This is the front member of a garden shed's base, lying on a slab; 20,000 a year. Take x from mid-front, y outward from the wall sheets' inner face, z from the slab. Side rails meet it at both ends: tops at z = 76 between x = 1389 and 1411, ending 2 mm short of y = 0, with 3.2 mm pilots at x = ±1400, y = -11. Outside x = 1411 they have a ledge 27 mm wide and 50 mm high, and inside a foot reaching x = 1365.

Wall sheets start at z = 54 and are screwed at z = 64, x = ±707, ±855, ±1083 and ±1357. A door sill lies on top at z = 77, screwed at y = -14, x = 0 and ±550. A rain trough, floor at z = 60, is screwed to a vertical face at y = -48, at z = 52, every 250 mm from x = ±75 to ±1075. Its water must drain out forwards. M6 anchors hold the rail, and a person may step on it with 800 N.

One section can do all of this, so the rail is 1 mm galvanised steel, punched flat, roll-formed and cut to 2871 mm.

From outside, it rises 50 mm, steps in 27 mm as a ledge that throws water clear of the wall, and rises again to 77 mm. The top runs back 48 mm to the trough's face, which drops to a 24 mm foot on the slab. The space under the top is the drain: 24 holes of 7 mm, 100 mm apart on each side, let the trough empty into it, and water leaves under the outer edge. That edge lies on the slab at z = 0, level with the foot, so a plain one would leave no gap: water could only seep out, or stand in the hollow and find its way into the shed. The outer edge therefore has 14 notches 10 mm wide and 5 mm high, every 200 mm along it, punched flat with the holes.

The top is 1 mm above the side rails, so its ends lap over them and take a screw at each corner. The ledge is mitred there, and the rest is notched clear of the side rails. Four 7 mm holes in the foot take the anchors. Panel, sill and trough screws form their threads in 3.2 mm pilots.

CAD program (FreeCAD, mm):

```python
"""Front rail."""

import FreeCAD as App
import Part
from FreeCAD import Vector

FRAME_T = 1
CLEAR_D, PILOT_D = 4.8, 3.2  # holes for ST4.2 tapping screws and M4 bolts
ANCHOR_D = 7  # for M6 anchors
HALF_W = 1423
FRONT_BAND = 114
CORNER_BAND = 55
WALL_DEPTH = 12
LAP = 9
EDGE_GAP = 2
FRONT_LAP = HALF_W - CORNER_BAND - EDGE_GAP - LAP
FRAME_X = HALF_W - WALL_DEPTH
WALL_FOOT = 54
SCREW_IN = 10  # from a panel's ends to its screws
JAMB_LAP = 707
PLINTH_H, LEDGE = 50, 27
RAIL_TOP, RAIL_W, RAIL_FOOT, ANCHOR_IN = 76, 22, 24, 100
SILL = RAIL_TOP + FRAME_T  # the end rails lap over the side rails
TROUGH_AT = 51
TROUGH_W = 6
TROUGH_FLOOR = 60
TROUGH_L = 2380
DRAIN_PITCH = 100
OUTLET_W, OUTLET_H, OUTLET_PITCH = 10, 5, 200  # notches under the outer edge
FLANGE = 28
FLANGE_SCREW = FLANGE / 2
LEAF_W = 650
HANGERS = (75, LEAF_W - 75)

Y, Z = Vector(0, 1, 0), Vector(0, 0, 1)


def both(values):
    return [side * v for v in values for side in (1, -1)]


def row(xs, y, z):
    """Places of holes along x."""
    return [Vector(x, y, z) for x in xs]


def punches(normal, d, places):
    """Cutters for holes through the sheet at a plane."""
    return [Part.makeCylinder(d / 2, 4, place - normal * 2, normal) for place in places]


FRONT_WEBS = [HALF_W - CORNER_BAND - i * FRONT_BAND for i in range(5, 0, -1)]
FRONT_ROW = [JAMB_LAP, FRONT_LAP] + [x + FRONT_BAND / 2 for x in FRONT_WEBS[:4:2]]
FRONT_SCREWS = both(FRONT_ROW)
DOORWAY_SCREWS = (-550, 0, 550)

MITRE = [(LEDGE - 2.5, LEDGE - 2), (-2, 2)]  # past the frame's corner, and outward
TROUGH_OUT = TROUGH_AT - TROUGH_W / 2
TROUGH_HOLES = row(both([HANGERS[0] + i * 250 for i in range(5)]), -TROUGH_OUT, TROUGH_FLOOR - 8)
DRAINS = row(
    both(range(DRAIN_PITCH // 2, TROUGH_L // 2, DRAIN_PITCH)),
    -TROUGH_OUT,
    TROUGH_FLOOR - 2 * FRAME_T + ANCHOR_D / 2,
)
OUTLETS = row(both(range(OUTLET_PITCH // 2, FRAME_X, OUTLET_PITCH)), LEDGE, 0)
LAP_TAB = [(-2, 3 - RAIL_W), (-RAIL_W - RAIL_FOOT - 1, 3 - RAIL_W)]

half = FRAME_X
length = 2 * (half + MITRE[0][0])
toe = -TROUGH_OUT - RAIL_FOOT
foot = toe + RAIL_FOOT / 2

# the two faces of the sheet in (y, z)
line = [
    (LEDGE, 0),
    (LEDGE, PLINTH_H),
    (0, PLINTH_H),
    (0, SILL),
    (-TROUGH_OUT, SILL),
    (-TROUGH_OUT, FRAME_T),
    (toe, FRAME_T),
]
far = [
    (LEDGE - FRAME_T, 0),
    (LEDGE - FRAME_T, PLINTH_H - FRAME_T),
    (-FRAME_T, PLINTH_H - FRAME_T),
    (-FRAME_T, SILL - FRAME_T),
    (-TROUGH_OUT + FRAME_T, SILL - FRAME_T),
    (-TROUGH_OUT + FRAME_T, 0),
    (toe, 0),
]
outside = [line[1], far[2], line[3], line[4], far[5]]
inside = [far[1], line[2], far[3], far[4], line[5]]


def prism(points, direction):
    """Solid swept from a closed outline."""
    return Part.Face(Part.makePolygon(points + points[:1])).extrude(direction)


def at_corners(shape, corners):
    return [e for e in shape.Edges if (round(e.CenterOfMass.y, 3), round(e.CenterOfMass.z, 3)) in corners]


# a strip centred along x, its inside radii one thickness
rail = prism([Vector(-length / 2, y, z) for y, z in line + far[::-1]], Vector(length, 0, 0))
rail = rail.makeFillet(2 * FRAME_T, at_corners(rail, outside))
rail = rail.makeFillet(FRAME_T, at_corners(rail, inside))

# holes in the top, the front wall, the trough's wall and the foot
rail = rail.cut(
    punches(Z, CLEAR_D, row(both([half - RAIL_W / 2]), -RAIL_W / 2, SILL))
    + punches(Z, PILOT_D, row(DOORWAY_SCREWS, -FLANGE_SCREW, SILL))
    + punches(Y, PILOT_D, row(FRONT_SCREWS, 0, WALL_FOOT + SCREW_IN))
    + punches(Y, PILOT_D, TROUGH_HOLES)
    + punches(Y, ANCHOR_D, DRAINS)
    + punches(Z, ANCHOR_D, row(both([half / 3, half - ANCHOR_IN]), foot, 0))
)

# notches in the outer edge, which let the hollow drain forwards over the slab
rail = rail.cut(
    [
        Part.makeBox(OUTLET_W, 4 * FRAME_T, 2 * OUTLET_H, place - Vector(OUTLET_W / 2, 2 * FRAME_T, OUTLET_H))
        for place in OUTLETS
    ]
)

notch = [(half + past, y) for past, y in (*MITRE, *LAP_TAB)]
notch += [(notch[-1][0], foot - RAIL_FOOT), (notch[0][0], foot - RAIL_FOOT)]
corner = prism([Vector(x, y, 0) for x, y in notch], Vector(0, 0, SILL))

result = rail.cut([corner, corner.mirror(Vector(0, 0, 0), Vector(1, 0, 0))])
Part.show(result)
```
